A camera cart's wheel turns on ball bearings around a fixed M12 bolt. This part sits between the bolt's washer and the outer bearing.

Datum: the hub's outer end, which is flush with the bearing.
- Bearing: 12 mm bore, inner ring 19.5 mm across, in a 37 mm seat.
- The part presses on the inner ring alone. Hub, seal and outer ring must turn freely beside it.
- Washer: 13 mm bore, 19.5 mm outside.
- The bolt is tightened to 80 N m.
- No more than 5 mm between bearing and washer, or the bolt loses thread.
- Mud and spray reach this side, and the bearing has only its own seal. The part should shield it.
- 300 a year.

Two duties set two diameters. A nose 19 mm across and 1 mm long presses on the inner ring and stays within its 19.5 mm. Behind it a disc, 38 mm across and 3 mm thick, covers the 37 mm bearing seat and shields the seal from direct spray. The nose holds the disc 1 mm off the turning hub. Together they take 4 mm of the bolt's length.

At 80 N m the bolt pulls about 33 kN. The nose has some 157 mm² of face, so it carries about 210 MPa. That is too near the yield of common aluminium alloys, so the collar is turned from quenched and tempered 42CrMo4 bar and zinc plated. The bore is 12.1 mm, which centres it on the bolt.

The part in CadQuery (millimetres):

```python
"""Axle collar. Origin on the washer's face, Z toward the bearing; the nose meets the bearing, at the hub's outer end, at z = 4."""

import cadquery as cq

COLLAR_D, COLLAR_L = 38, 4
AXLE_BORE, AXLE_NOSE = 12.1, 19
BORE_LEAD = 0.3

outside = [(COLLAR_D / 2 - 0.5, 0), (COLLAR_D / 2, 0.5), (COLLAR_D / 2, COLLAR_L - 1), (AXLE_NOSE / 2, COLLAR_L - 1), (AXLE_NOSE / 2, COLLAR_L)]
r = AXLE_BORE / 2
inside = [(r + BORE_LEAD, COLLAR_L), (r, COLLAR_L - BORE_LEAD), (r, BORE_LEAD), (r + BORE_LEAD, 0)]

result = cq.Workplane("XZ").polyline(outside + inside).close().revolve(360, (0, 0), (0, 1))
```
